Sixteen copper bar ends at 400 V take the UPS cables in a switch panel. One insulating support must hold them against the cables' pull and the torque of tightening.

Datum: x = 0 at the panel's middle, y = 0 on the bars' 6.6 mm fixing holes, z = 0 on the steel carrier.

- Bars are 25 wide and 5 mm thick, with rear faces at z = 25. They stand at x = -277.5, -242.5, -207.5, -172.5, -132.5, -97.5, -62.5, -27.5, 44.5, 79.5, 114.5, 149.5, 189.5, 224.5, 259.5 and 294.5. Those at 149.5 and 189.5 are one forked bar, joined across at y = 0.
- The carrier has 6.6 mm holes at x = -260, -152.5, -45, 62, 132, 207 and 277.
- Lug bolts are tightened to 30 N m; each separate bar's next fixing is at y = 26.
- A 2 mm screen on the carrier ends at y = -5.5 and must tuck behind.

600 a year, up to 70 K above 40 °C.

The bars need insulation, heat resistance and a grip against twisting. A strip of GPO-3 laminate, 618 x 20 x 30 mm, gives all three, and routing it needs no mould at 600 a year.

Seats 5 mm deep leave their floor at z = 25. Each is 26 mm wide for a 25 mm bar; the forked bar has one wide seat. The ribs between seats are at least 9 mm thick. Tightening a lug puts 30,000 / 26 = 1,150 N on a rib, which is 1,150 / (9 × 20) = 6.4 MPa in shear.

Sixteen M6 threads from the front hold the bars, and seven from behind hold the cleat. All are 13 mm deep in 17 mm pilot holes. The rear ones lie between bars, at least 17.5 mm sideways from a live screw, so laminate always parts the two.

A rebate 5 mm high and 2.3 mm deep along the lower rear edge takes the screen. Threads are drilled and tapped in a jig.

The part in CadQuery (millimetres):

```python
"""Terminal cleat. Takes the pull and twist of the UPS cables: each bar is screwed into a seat. Its back is z = 0."""

import cadquery as cq

UNIT_PITCH, MAIN_PITCH = 35, 45
STRAP_SEAT = 20
STRAP_THICK = 5
TERMINAL_FACE = STRAP_SEAT + STRAP_THICK
CHUTE_PLAY = 0.5
UNIT_ROW = 330
MAIN_ROW = 610
ISOLATOR_U, OUTPUT_2_U, BYPASS_U, MAINS_U = -225, -80, 62, 242  # middles of four columns each
PHASES = ("N", "L1", "L2", "L3")
SWITCHES = {  # u, row, poles, pitch, auxiliary contacts
    "input 1": (BYPASS_U + UNIT_PITCH / 2, UNIT_ROW, 3, UNIT_PITCH, 1),
    "input 2": (MAINS_U + UNIT_PITCH / 2, UNIT_ROW, 3, UNIT_PITCH, 1),
    "output 1": (ISOLATOR_U, UNIT_ROW, 4, UNIT_PITCH, 1),
    "output 2": (OUTPUT_2_U, UNIT_ROW, 4, UNIT_PITCH, 1),
    "isolator": (ISOLATOR_U, MAIN_ROW, 4, MAIN_PITCH, 2),
    "bypass": (BYPASS_U, MAIN_ROW, 4, MAIN_PITCH, 2),
}
BAR_THICK = 5
BAR_NARROW = 25
CLEAT_SPAN = (-300, 318)
CLEAT_WIDTH = 20
CLEAT_THREAD = 13
CLEAT_PILOT = (5, 17)
CLEAT_SCREWS = (-260, -152.5, -45, 62, 132, 207, 277)  # from behind, each between two bars
CLEAT_REBATE = (5, 2.3)


def spaced(count, pitch, middle=0):
    return [middle + (k - (count - 1) / 2) * pitch for k in range(count)]


def column(phase, pitch, middle=0):
    return spaced(len(PHASES), pitch, middle)[PHASES.index(phase)]


UPS_PADS = [x for u, row, poles, pitch, _ in SWITCHES.values() if row == UNIT_ROW for x in spaced(poles, pitch, u)]
NEUTRAL_PADS = [column("L3", UNIT_PITCH, BYPASS_U) + UNIT_PITCH, column("N", UNIT_PITCH, MAINS_U)]
LOWER_PADS = sorted(UPS_PADS + NEUTRAL_PADS)
CLEAT_SEATS = [(left - BAR_NARROW / 2 - CHUTE_PLAY, right + BAR_NARROW / 2 + CHUTE_PLAY) for left, right in sorted([*zip(UPS_PADS, UPS_PADS), tuple(NEUTRAL_PADS)])]

pilot, deep = CLEAT_PILOT
start, end = CLEAT_SPAN
corner = cq.Workplane("XY", origin=(start, -CLEAT_WIDTH / 2, 0))
cleat = corner.box(end - start, CLEAT_WIDTH, TERMINAL_FACE + BAR_THICK, centered=False)

for left, right in CLEAT_SEATS:
    seat = cq.Workplane("XY", origin=(left, -CLEAT_WIDTH / 2, TERMINAL_FACE))
    cleat = cleat.cut(seat.box(right - left, CLEAT_WIDTH, BAR_THICK, centered=False))

rebate = cq.Workplane("XY", origin=(start, -CLEAT_WIDTH / 2, 0)).box(end - start, *CLEAT_REBATE, centered=False)
cleat = cleat.cut(rebate)

front = cq.Workplane("XY", origin=(0, 0, TERMINAL_FACE))
back = cq.Workplane(cq.Plane(origin=(0, 0, 0), xDir=(1, 0, 0), normal=(0, 0, -1)))
for face, places in ((front, LOWER_PADS), (back, CLEAT_SCREWS)):
    cleat = (
        cleat.copyWorkplane(face)
        .pushPoints([(u, 0) for u in places])
        .cboreHole(pilot, 6, CLEAT_THREAD, deep)
    )

result = cleat
```
